This is the front wall of a closed, 340 mm square robot column, and the robot's arm hangs on it. Heights are from its lower end, widths from its centre line. Two side walls stand behind its long edges and a lid lies at 1153 mm. The arm's round flange, 340 mm across and centred at 984 mm, has M16 bolts at ±57.4 mm, 845.4 and 1122.6 mm high, and 10 mm pins at ±86 mm, 861.1 mm high. The column is closed before the arm is fitted. Cable glands enter at 1126 mm: M25 × 1.5 at 135 mm right, M32 × 1.5 at 135 mm left. Pressing pulls the arm upward with 15 kN, 575 mm in front of the wall. We build 60 a year.

The flange tries to tip about its top edge. The moment is 15 kN × 575 mm = 8.6 kN m, and the two lower bolts work 309 mm from that edge, so each sees about 14 kN. With no way to hold a nut behind the wall, the threads must be in the plate. At 23 mm an M16 thread is 1.4 diameters long; a 12 mm wall would give only 0.75.

The plate is S235, laser-cut to 340 × 1153 mm with stock on its face. Welding will pull it out of flat, so the whole face is milled once the column is welded, and the bolt, pin and gland holes are made after that. They then stand square to the finished face. The long edges are broken by 0.5 mm on both sides.

CAD program (CadQuery, mm):

```python
"""Column front, drawn lying flat: x is the width from the centre line, y the height from the lower end, and z = 0 the finished outer face.
That whole face is milled after welding, square to the foot plate that the column stands on."""

import math
import cadquery as cq


def polar(diameter, angles):
    return [(diameter / 2 * math.cos(math.radians(a)), diameter / 2 * math.sin(math.radians(a))) for a in angles]


EDGE_BREAK = 0.5                # on the long edges, front and back
DECK_Z = 1095
DECK_T = 25
COLUMN_W = 340
COLUMN_Z, COLUMN_TOP, COLUMN_LID_T = DECK_Z + DECK_T, 2285, 6
COLUMN_FRONT_T, COLUMN_LOW = 23, COLUMN_Z + 6       # the walls end above the deck: the column stands on its foot alone
COLUMN_L = COLUMN_TOP - COLUMN_LID_T - COLUMN_LOW
LEG_GLAND_M = 25
TRUNK_GLAND_M = 32
FRONT_GLAND = (135, 2252)
TRUNK_GLAND = (-135, 2252)
GIMBAL = cq.Vector(0, -745, 2175)
FLANGE_Z = -65
FLANGE_BOLTS = polar(300, (67.5, 112.5, 247.5, 292.5))
FLANGE_DOWELS = polar(300, (235, 305))

flange_z = GIMBAL.z + FLANGE_Z - COLUMN_LOW

result = (
    cq.Workplane("XY")
    .rect(COLUMN_W, COLUMN_L)
    .extrude(-COLUMN_FRONT_T)
    .translate((0, COLUMN_L / 2, 0))
    .edges("|Y")
    .chamfer(EDGE_BREAK)
    .faces(">Z")
    .workplane(origin=(0, 0, 0))
    .pushPoints([(x, flange_z + z) for x, z in FLANGE_BOLTS])
    .hole(16)
    .pushPoints([(x, flange_z + z) for x, z in FLANGE_DOWELS])
    .hole(10)
    .pushPoints([(FRONT_GLAND[0], FRONT_GLAND[1] - COLUMN_LOW)])
    .hole(LEG_GLAND_M)
    .pushPoints([(TRUNK_GLAND[0], TRUNK_GLAND[1] - COLUMN_LOW)])
    .hole(TRUNK_GLAND_M)
)
```
